On the sloping tail of a small racing quadcopter, one plate holds the video antenna's socket and keeps the battery connector from being pulled out. Measured from the antenna axis, y forward: the socket has a 6.35 mm thread, 9.5 mm long from its shoulder, which must also take a 2 mm nut and the antenna. The XT60 connector, 15.5 mm in y by 8 mm, with its two rear corners cut 2.3 mm, centres on y = 17.2; its 12 mm wide flange lies underneath. The nylon tail has 2 mm pilot holes at (0, −7.4), (±3.8, 7.4) and (±5.6, 27.3). Its face is 18.4 mm wide at y = 32 and narrows to a 6.4 mm radius about y = −4.6; propellers pass close by, so nothing may overhang it. A crash pushes the antenna rearwards with 13.1 N square to its axis, 80.5 mm up, and a hand pulls the connector with 50 N. Outdoor use; 300 a year.

The antenna is a long lever: 13.1 N × 80.5 mm gives about 1,055 N mm at its seat. Beside a 6.5 mm hole the plate is 7.1 mm wide in all, so at 1.5 mm thick its modulus is 2.65 mm³ and the stress 400 MPa if one side takes everything. Aluminium 7075-T6 yields at about 500. A nylon plate would have to be some 4.5 mm thick and would leave the antenna hardly any thread.

The connector's pull bends the two strips beside its opening over the 19.9 mm between screw rows: 50 × 19.9 / 4 over 2.96 mm³, about 84 MPa. The opening is 0.2 mm larger all round than the connector, so the flange still bears on its long sides.

The outline follows the tail's face. Everything is a flat contour, so it is laser-cut, tumbled to take off the sharp edges, and anodised against the weather. The 3 mm screw holes leave play for 2.5 mm screws.

The part in build123d (millimetres):

```python
"""Tail plate."""

import math
from build123d import *

PLATE_T, PLATE_FRONT, PLATE_W, PLATE_END_Y, PLATE_END_R, PLATE_CORNER = 1.5, 32, 18.4, -4.6, 6.4, 1.5
PLATE_SCREWS = [(0, -7.4), (3.8, 7.4), (-3.8, 7.4), (5.6, 27.3), (-5.6, 27.3)]
PLATE_SCREW_D = 3
SMA_HOLE = 6.5
XT_Y = 17.2
XT_L = 15.5
XT_W = 8
XT_CHAMFER = 2.3
XT_GAP = 0.2
CUT = Mode.SUBTRACT


def belt(bends, grow=0):
    """The face inside a taut band round these circles, listed down the right side, and their mirror images."""
    circles = [(Vector(x, y), r + grow) for x, y, r in bends] + [(Vector(-x, y), r + grow) for x, y, r in bends[::-1] if x]
    runs = []
    for (a, ra), (b, rb) in zip(circles, circles[1:] + circles[:1]):
        out = (b - a).normalized().rotate(Axis.Z, math.degrees(math.acos((ra - rb) / (b - a).length)))
        runs.append(Edge.make_line(a + out * ra, b + out * rb))
    arcs = [Edge.make_tangent_arc(a @ 1, a % 1, b @ 0) for a, b in zip(runs, runs[1:] + runs[:1])]
    return -Face(Wire(runs + arcs))


def tail_outline():
    return belt([(PLATE_W / 2 - PLATE_CORNER, PLATE_FRONT - PLATE_CORNER, PLATE_CORNER), (0, PLATE_END_Y, PLATE_END_R)])


def xt_outline(grow=0):
    """The XT60 section, pointed at the minus pole."""
    with BuildSketch() as outline:
        Rectangle(XT_W + 2 * grow, XT_L + 2 * grow)
        chamfer(outline.vertices().group_by(Axis.Y)[0], XT_CHAMFER + 0.6 * grow)
        fillet(outline.vertices(), max(0.7 + grow, 0.3))
    return outline.sketch


with BuildPart() as plate:
    extrude(tail_outline(), amount=-PLATE_T)
    with BuildSketch():
        Circle(SMA_HOLE / 2)
        with Locations(*PLATE_SCREWS):
            Circle(PLATE_SCREW_D / 2)
        with Locations((0, XT_Y)):
            add(xt_outline(XT_GAP))
    extrude(amount=-PLATE_T, mode=CUT)

result = plate.part
```
